Each module needs an identity label on its underside, which slides along the floor of a metal cage every time the module is swapped.

Requirements:
- It lies in a recess in stainless sheet: flat floor 26.4 x 10.5 mm, 0.1 mm deep, with sloping long edges. A seam 0.1 mm wide runs lengthwise down the middle.
- Nothing may stand above the recess, or the cage will scrape it.
- It stays legible and stuck at 0 to 70 °C.
- Applied by hand after final test, 500,000 a year.

The recess is 0.1 deep, so the label is 0.06 thick and lies 0.04 below the surface that slides on the cage. White polyester film holds its size and its adhesive over the temperature range, where paper would scuff and take up moisture.

At 26.0 x 10.5 mm it all but fills the flat floor. About 0.2 mm is left at each end for placing by hand. At each side it just reaches the foot of the recess's sloping edge, which guides it. It bridges the seam. Corners are rounded 0.8, because a square corner is where a label starts to peel, and a steel-rule die cuts the outline in one stroke.

The part in CadQuery (millimetres):

```python
"""Label."""

import cadquery as cq

LABEL_T, LABEL_R = 0.06, 0.8
LABEL = (26.0, 10.5)


def sheet(length, width, thickness, radius):
    profile = cq.Sketch().rect(length, width).vertices().fillet(radius)
    return cq.Workplane("XY").placeSketch(profile).extrude(thickness)


result = sheet(*LABEL, LABEL_T, LABEL_R)
```
